Wanted: the cover over the drives of a SCARA's outer arm. It is what visitors see first.

Datum: elbow axis, x toward the quill, z = 0 on the arm's rim.
- Rim: round ends about the elbow (radii 56 to 61) and about the quill at x = 275 (42 to 47), joined by tangents.
- Tallest inside: a round motor, 36 mm across, at x = 136, up to z = 84.
- A connector plate lies at z = 104, x = -27 to 88, y = ±36. Its fittings, within x = -25 to 84 and y = ±24, must stay accessible. M3 threads at (-18, ±30) and (76, ±30).
- The quill carries a 32 mm collar that dips down to z = 32.
- M4 threads at the sides: x = 275, z = 5, in faces at y = ±40; x = -20, z = 11, at y = ±50.5.

It rides on a fast arm, indoors. 100 a year for four years.

Light, clean-looking and hollow, with a chimney and inner pads: that suits injection moulding in white ABS, 3 mm thick. The mould is dear for 400 covers, but thermoforming would leave chimney and pads to be glued in.

The walls stand on the rim with radii of 59 and 45.5 mm and lean in by 1° so that the part leaves the mould. The top is level at z = 107 over the connector plate. From x = 112 it slopes to the nose and passes the motor with about 4 mm to spare. Its edges are rounded by 12 mm. Panels on both sides and on the nose stand 1.2 mm proud, which makes the wall 4.2 mm thick there. Their ends lean by 1° too: they are up to 92 mm high, and upright they would scrape along the mould.

A window of 109 x 48 mm frees the fittings. The chimney has a 39 mm bore at its top, so the collar passes with 3.5 mm all round.

Four M3 screws hold the top and four M4 the sides. Inside each side hole a rib comes within 0.2 mm of its support, so a tight screw doesn't bend the wall. The ribs are 10 mm wide and bring the wall to 5 or 6 mm, so a sink mark may show outside them. The side holes need cores of their own.

CAD program (CadQuery, mm):

```python
"""Arm cover. The arm's rim, the brief's z = 0, lies at z = 296 here."""

import math
import cadquery as cq

LINK_2 = 275
DRAFT = 1
ARM2_TOP = 296
COVER_R, COVER_TOP, COVER_WALL, COVER_EDGE = (59, 45.5), 403, 3, 12
COVER_SLOPE, COVER_PANEL, COVER_NOSE_PANEL, COVER_PANEL_PROUD = [(112, COVER_TOP), (335, 317)], (6, 240), 30, 1.2
STACK_D, STACK_BORE, STACK_TOP = 44, 39, 380
COVER_WINDOW, COVER_SCREWS = (-25, 84, 24), [(x, y) for x in (-18, 76) for y in (-30, 30)]
COVER_SIDE_AT, COVER_TAIL_AT, COVER_SPOT = (LINK_2, 301), (-20, 307), 8.2
COVER_SIDES = [(COVER_SIDE_AT, 44.5, 40.15), (COVER_TAIL_AT, 53.5, 50.7)]  # a pair of screws, with the y of their seats and of the pads inside
CLEARANCE = {3: 3.4, 4: 4.5}


def polar(r, angle, centre=(0, 0)):
    return centre[0] + r * math.cos(math.radians(angle)), centre[1] + r * math.sin(math.radians(angle))


def block(x0, x1, y0, y1, draft):
    """A block as high as the cover, whose sides lean outwards by the draft."""
    width, depth, height = abs(x1 - x0), abs(y1 - y0), COVER_TOP - ARM2_TOP
    grow = 2 * height * math.tan(math.radians(draft))
    return (
        cq.Workplane("XY", origin=((x0 + x1) / 2, (y0 + y1) / 2, ARM2_TOP))
        .rect(width, depth)
        .workplane(offset=height)
        .rect(width + grow, depth + grow)
        .loft(ruled=True)
    )


def link_plan(radii, length, z, inset=0):
    """Two round ends joined by their tangents."""
    r0, r1 = radii[0] - inset, radii[1] - inset
    angle = math.degrees(math.acos((r0 - r1) / length))
    last = (length, 0)
    return (
        cq.Workplane("XY", origin=(0, 0, z))
        .moveTo(*polar(r0, angle))
        .threePointArc(polar(r0, 180), polar(r0, -angle))
        .lineTo(*polar(r1, -angle, last))
        .threePointArc(polar(r1, 0, last), polar(r1, angle, last))
        .close()
    )


USER_Z = COVER_TOP - COVER_WALL


def cover_side(drop):
    """The side view: a level top that slopes to the nose."""
    (x0, z0), (x1, z1) = COVER_SLOPE
    return (
        cq.Workplane("XZ")
        .polyline([(-80, 200), (x1, 200), (x1, z1 - drop), (x0, z0 - drop), (-80, z0 - drop)])
        .close()
        .extrude(100, both=True)
        .edges(cq.selectors.NearestToPointSelector((x0, 0, z0 - drop)))
        .fillet(120)
    )


def cover_body(inset):
    body = (
        link_plan(COVER_R, LINK_2, ARM2_TOP, inset)
        .extrude(COVER_TOP - ARM2_TOP + 5, taper=DRAFT)
        .intersect(cover_side(inset))
    )
    crown = body.faces().filter(lambda face: face.normalAt().z > 0.8)
    return crown.edges("not |Y").fillet(COVER_EDGE - inset)


def cover_outside():
    # raised panels on both sides and on the nose; their ends lean as the walls do, to leave the mould
    panels = (
        link_plan(COVER_R, LINK_2, ARM2_TOP, -COVER_PANEL_PROUD)
        .extrude(COVER_TOP - ARM2_TOP, taper=DRAFT)
        .intersect(cover_side(COVER_EDGE + 3))
        .cut(block(-80, COVER_PANEL[0], -80, 80, DRAFT))
    )
    for side in (-1, 1):
        panels = panels.cut(block(COVER_PANEL[1], LINK_2 + 80, side * COVER_NOSE_PANEL, side * 80, DRAFT))
    return panels.union(cover_body(0)).union(stack(STACK_D))


def stack(d):
    """The chimney round the quill; d is its diameter at the top."""
    low = ARM2_TOP + 20
    return (
        cq.Workplane("XY", origin=(LINK_2, 0, low))
        .circle(d / 2 + (STACK_TOP - low) * math.tan(math.radians(DRAFT / 2)))
        .extrude(STACK_TOP - low, taper=DRAFT / 2)
    )


room = cover_body(COVER_WALL)
for (x, _), _, pad in COVER_SIDES:  # ribs that end just short of the faces with the M4 threads
    for side in (-1, 1):
        room = room.cut(block(x - 5, x + 5, side * pad, side * 80, DRAFT / 2))

x0, x1, half_width = COVER_WINDOW
window = (
    cq.Workplane("XY", origin=((x0 + x1) / 2, 0, USER_Z - 1))
    .rect(x1 - x0, 2 * half_width)
    .extrude(COVER_TOP - USER_Z + 1)
    .edges("|Z")
    .fillet(8)
)
screws = (
    cq.Workplane("XY", origin=(0, 0, USER_Z))
    .pushPoints(COVER_SCREWS)
    .circle(CLEARANCE[3] / 2)
    .extrude(COVER_WALL)
)

cover = cover_outside().cut(room).cut(stack(STACK_BORE)).cut(window).cut(screws)
for (x, z), seat, _ in COVER_SIDES:
    for side in (-1, 1):
        cover = cover.cut(
            cq.Workplane("XZ", origin=(x, side * seat, z)).circle(COVER_SPOT / 2).extrude(-side * 5)
        )
    cover = cover.cut(
        cq.Workplane("XZ", origin=(x, 0, z)).circle(CLEARANCE[4] / 2).extrude(seat, both=True)
    )

result = cover
```
